This part joins a drone motor's turning magnet ring to shaft and propeller, and draws cooling air up through the windings. Heights are from the upper bearing's inner ring.

- Bears on that ring, 12 to 15.8 mm across, at 0.
- Fixed motor parts reach 3 mm, from radius 10 mm outward.
- Magnet ring: steel, bore 89, outside 93, top at 7 mm.
- Shaft: 12.04 mm seat, pressed in from above; its 16 mm head rests at 15 mm.
- Propeller hub: rests at 15 mm; four 4.3 mm holes at x ±7.5, y ±9.5. At x ±30 its nuts, 11.6 mm over corners, and bolt ends reach down to 9 mm.
- A flat 95 mm cover closes the top: a 36.6 mm hole in the middle, two of 13 mm at x ±30 for the hub's nuts, and four 3.4 mm holes at radius 40, the first 22.5° from x.
- 150 N lift, 5.5 N m, 4,500 rpm.
- 400 a year.

Magnet ring and propeller must run true to the shaft, so the 12 mm bore and the 88.95 mm spigot for the ring are turned in one chucking, from 6061.

A 15 mm nose stands on the bearing ring and lifts the web to 4 mm, 1 mm clear of the fixed parts. The web is 7.5 mm thick. A 36 mm boss rises to the hub, with four M4 threads. Torque goes straight through these screws, 5.5 N m / (4 × 12.1 mm) = 114 N each, and not through the press fit.

For cooling, eight 18 mm holes at radius 29 let air up, and eight slots, 8 wide and 2.5 deep, fling it out under the cover. Two of the holes lie on the x axis and also swallow the hub's nuts. The cover's M3 threads sit between the holes.

CAD program (CadQuery, mm):

```python
"""Bell. With its ring, magnets and shaft it is balanced to G 6.3, by epoxy putty on the web.

z = 0 is the motor's foot; the upper bearing's inner ring, from which the brief counts heights, lies at z = 27.
"""

import cadquery as cq

GLUE_GAP = 0.1
MOTOR_D = 95
BEARING_BORE = 12
BASE_VENT_D = 18
VENTS = 8
RING_BORE = 89
BELL_Z, BELL_NOSE, BELL_BOSS = (27, 31, 34, 38.5, 42), 15, 36
BELL_VENT_R, BELL_SLOT_W, BELL_SLOT_DEPTH = 29, 8, 2.5
FAN_SCREW_R = 40
HUB_SCREWS = (15, 19)

nose, web, rim, deck, boss = BELL_Z
spigot = RING_BORE - GLUE_GAP / 2

bell = (
    cq.Workplane("XZ")
    .polyline([
        (BEARING_BORE / 2 + 0.5, nose),
        (BELL_NOSE / 2, nose),
        (BELL_NOSE / 2, web),
        (spigot / 2 - 0.4, web),
        (spigot / 2, web + 0.4),
        (spigot / 2, rim),
        (MOTOR_D / 2 - 0.5, rim),
        (MOTOR_D / 2, rim + 0.5),
        (MOTOR_D / 2, deck),
        (BELL_BOSS / 2, deck),
        (BELL_BOSS / 2, boss),
        (BEARING_BORE / 2 + 0.3, boss),
        (BEARING_BORE / 2, boss - 0.3),
        (BEARING_BORE / 2, nose + 0.5),
    ])
    .close()
    .revolve(360, (0, 0, 0), (0, 1, 0))
)

# air comes up through the holes and is flung out along the slots
bell = (
    bell.copyWorkplane(cq.Workplane("XY", origin=(0, 0, deck)))
    .polarArray(BELL_VENT_R, 0, 360, VENTS)
    .hole(BASE_VENT_D)
    .polarArray(BELL_VENT_R + MOTOR_D / 4, 0, 360, VENTS)
    .rect(MOTOR_D / 2, BELL_SLOT_W)
    .cutBlind(-BELL_SLOT_DEPTH)
)

# fan screws
bell = (
    bell.copyWorkplane(cq.Workplane("XY", origin=(0, 0, deck)))
    .polarArray(FAN_SCREW_R, 180 / VENTS, 360, 4)
    .hole(3)
)

# hub screws
bell = (
    bell.copyWorkplane(cq.Workplane("XY", origin=(0, 0, boss)))
    .rarray(HUB_SCREWS[0], HUB_SCREWS[1], 2, 2)
    .hole(4)
)

result = bell
```
